This pinion carries the second idler of a small servo and must run true between two bushes. We need 10,000 a year.

Measure from the upper face of the lower bush, z = 0. The upper bush starts at z = 4.15. Both are 2.4 mm deep with a finished bore of 2.00 to 2.01 mm, and there is no through axle.

- A bell-shaped wheel has a roof 1.6 mm thick, from z = 0.05 to 1.65. It must turn with the pinion, and its hole can be cut to suit, up to 5 mm.
- From z = 1.90 to 4.10 the pinion drives a 48-tooth wheel, module 0.3, 20°, shift −0.4, at 9.0 mm centres, ratio 4:1.

Stall torque is 0.2 N·m and top speed 1,010 rpm, in grease.

With a bush at each end and no axle, pinion and shaft are best made as one solid piece. Nothing can slip, and no bore weakens a core only 3.1 mm across at the tooth roots.

I turn it from 420 stainless with both pivots in one chucking, hob 12 teeth shifted +0.4, harden it, and grind the pivots to 1.98 mm. They are 2.3 mm long, so they don't bottom in the bushes. The toothed body is 4.05 mm long and leaves 0.1 mm of end float in all.

The lower 1.6 mm of the teeth is turned down to 4.0 mm. The bell is pressed on there and stops against the full teeth.

At stall the tooth force is 0.2 / 0.0018 = 111 N. Root stress is about 111 / (2.2 × 0.3 × 0.33) = 510 MPa, which is why the steel is hardened.

CAD program (build123d, mm):

```python
"""Second pinion. Cut solid on its own shaft, whose pivots run in the two bushes.

Z = 0 is the end of the lower pivot, 2.25 mm below the brief's datum when the end float is shared equally.
WHEEL_2_Z and WHEEL_3_Z are measured from the bell-shaped wheel's lower face, 4.35 mm below that datum.
"""

import math
from build123d import *

STAGE_1 = (0.3, 10, 50)
STAGE_3 = (0.3, 12, 48)
PRESSURE_ANGLE, SHIFT, THINNING = 20, 0.4, 0.03  # pinions +SHIFT, wheels -SHIFT; thinning in modules
WHEEL_1_THINNING = 0.15  # for the 50-tooth wheel of STAGE_1 only; this pinion takes THINNING
WHEEL_3_T = 2.2
WHEEL_2_Z = 0
WHEEL_3_Z = 6.25
STUB_SMALL_D = 4
STUB_EDGE = 0.15
BELL_H = 6
BELL_ROOF = 1.6
PIN_D = 2
RUNNING_PLAY, PIVOT_L = 0.02, 2.3  # the pivots are ground to PIN_D less this play
UP = (Align.CENTER, Align.CENTER, Align.MIN)
PINION_2_Z = WHEEL_2_Z + BELL_H - BELL_ROOF
PINION_2_L = WHEEL_3_Z + WHEEL_3_T - PINION_2_Z
PIVOT_D = PIN_D - RUNNING_PLAY


def level(z):
    return Plane.XY.offset(z)


def polar(radius, degrees):
    return radius * math.cos(math.radians(degrees)), radius * math.sin(math.radians(degrees))


def tip_d(module, teeth, shift):
    return module * (teeth + 2 + 2 * shift)


def root_d(module, teeth, shift):
    return module * (teeth - 2.5 + 2 * shift)


def pinion_of(stage):
    return stage[0], stage[1], SHIFT


def wheel_of(stage):
    return stage[0], stage[2], -SHIFT


def thinning(gear):
    return WHEEL_1_THINNING if gear == wheel_of(STAGE_1) else THINNING


def half_tooth(gear, radius):
    """Half the angle that an involute tooth covers at this radius."""
    module, teeth, shift = gear
    alpha = math.radians(PRESSURE_ANGLE)
    there = math.acos(min(1, module * teeth / 2 * math.cos(alpha) / radius))
    at_pitch = (math.pi / 2 + 2 * shift * math.tan(alpha) - thinning(gear)) / teeth
    return math.degrees(at_pitch + math.tan(alpha) - alpha - math.tan(there) + there)


def form_r(gear):
    """The radius at which the root fillet ends and the involute begins."""
    module, teeth, shift = gear
    alpha, pitch_r = math.radians(PRESSURE_ANGLE), module * teeth / 2
    return math.hypot(pitch_r * math.cos(alpha), max(0, pitch_r * math.sin(alpha) - (1 - shift) * module / math.sin(alpha)))


def gear_outline(gear):
    """Spur teeth with fully rounded roots, the first on +X."""
    root, start, tip, pitch = root_d(*gear) / 2, form_r(gear), tip_d(*gear) / 2, 360 / gear[1]
    flank = [(r, half_tooth(gear, r)) for r in (start, (2 * start + tip) / 3, tip)]
    foot, land = flank[0][1], flank[-1][1]
    edges = []
    for turn in (k * pitch for k in range(gear[1])):
        for side in (-1, 1):
            edges.append(Edge.make_three_point_arc(*(polar(r, turn + side * a) for r, a in flank)))
        edges.append(Edge.make_three_point_arc(*(polar(tip, turn + a) for a in (-land, 0, land))))
        edges.append(Edge.make_three_point_arc(polar(start, turn + foot), polar(root, turn + pitch / 2), polar(start, turn + pitch - foot)))
    return Face(Wire(edges))


def turned(*profile):
    """A half section through the Z axis, from (diameter, z) corners."""
    return Plane.XZ * Face(Wire.make_polygon([(d / 2, z) for d, z in profile]))


def stub_waste(stub_d, end, shoulder):
    """Half section of what is turned off a pinion's teeth where its wheel is pressed on, with a lead-in at the end."""
    lead_in = end + math.copysign(STUB_EDGE, shoulder - end)
    return turned((stub_d - 2 * STUB_EDGE, end), (stub_d, lead_in), (stub_d, shoulder), (2 * stub_d, shoulder), (2 * stub_d, end))


with BuildPart() as gear:
    Cylinder(PIVOT_D / 2, PINION_2_L + 2 * PIVOT_L, align=UP)
    chamfer(gear.edges().filter_by(GeomType.CIRCLE), STUB_EDGE)
    extrude(level(PIVOT_L) * gear_outline(pinion_of(STAGE_3)), PINION_2_L, dir=(0, 0, 1))
    revolve(stub_waste(STUB_SMALL_D, PIVOT_L, PIVOT_L + BELL_ROOF), Axis.Z, mode=Mode.SUBTRACT)

result = gear.part
```
